Switches outside a pneumatic cylinder sense a ring magnet that travels with the piston. This part carries the magnet.

- Magnet: 19 mm outside, 13 mm inside, 3 mm thick, brittle, fixed with glue.
- The part sits on a 6.98 mm spigot and fills the 7 mm between the piston's flat face and a rod shoulder 9.5 mm across.
- A clamping force of 2,500 N passes through it, and none of that may reach the magnet.
- Its face toward the piston must close an O-ring recess 8.5 mm across.
- It runs in a 20 mm bore without touching.
- It must not draw off the magnet's field.
- Make 4,000 a year.

The clamping force needs a path of its own past the magnet. A 12.8 mm hub takes it straight from the piston to the rod shoulder, and the magnet sits round that hub against a flange. The hub is 3.2 mm long and the magnet 3 mm thick, so 0.2 mm stays open toward the piston.

Aluminium 6061-T6 does not disturb the field. The rod shoulder bears on about 25 mm², which makes 2,500 / 25 = 100 MPa, well below its yield.

The flange is 19.5 mm across, 0.25 mm clear of the bore and slightly larger than the magnet, so it shields the magnet's edge. Hub and bore are turned in one chucking and the back faced parallel, since any tilt here would tilt the rod joint. The hub's flat face covers the O-ring recess.

CAD program (CadQuery, mm):

```python
"""Magnet holder. The hub's face, which bears on the piston, lies at z = 0."""

import cadquery as cq

PISTON_D = 19.5
HOLDER_L = 7
MAGNET_BORE = 13
MAGNET_T = 3
MAGNET_PLAY = 0.2
EDGE = 0.3  # chamfer of turned pieces
SPIGOT_D = 7

hub, step = (MAGNET_BORE - MAGNET_PLAY) / 2, MAGNET_T + MAGNET_PLAY
head = (
    cq.Workplane("XY", origin=(0, 0, step))
    .circle(PISTON_D / 2)
    .extrude(HOLDER_L - step)
    .faces("<Z")
    .edges()
    .chamfer(EDGE)
)
holder = (
    cq.Workplane("XY")
    .circle(hub)
    .extrude(step)
    .faces("<Z")
    .edges()
    .chamfer(EDGE)
    .union(head)
    .faces(">Z")
    .workplane()
    .hole(SPIGOT_D)
    .faces(">Z")
    .edges()
    .chamfer(EDGE)
)

result = holder
```
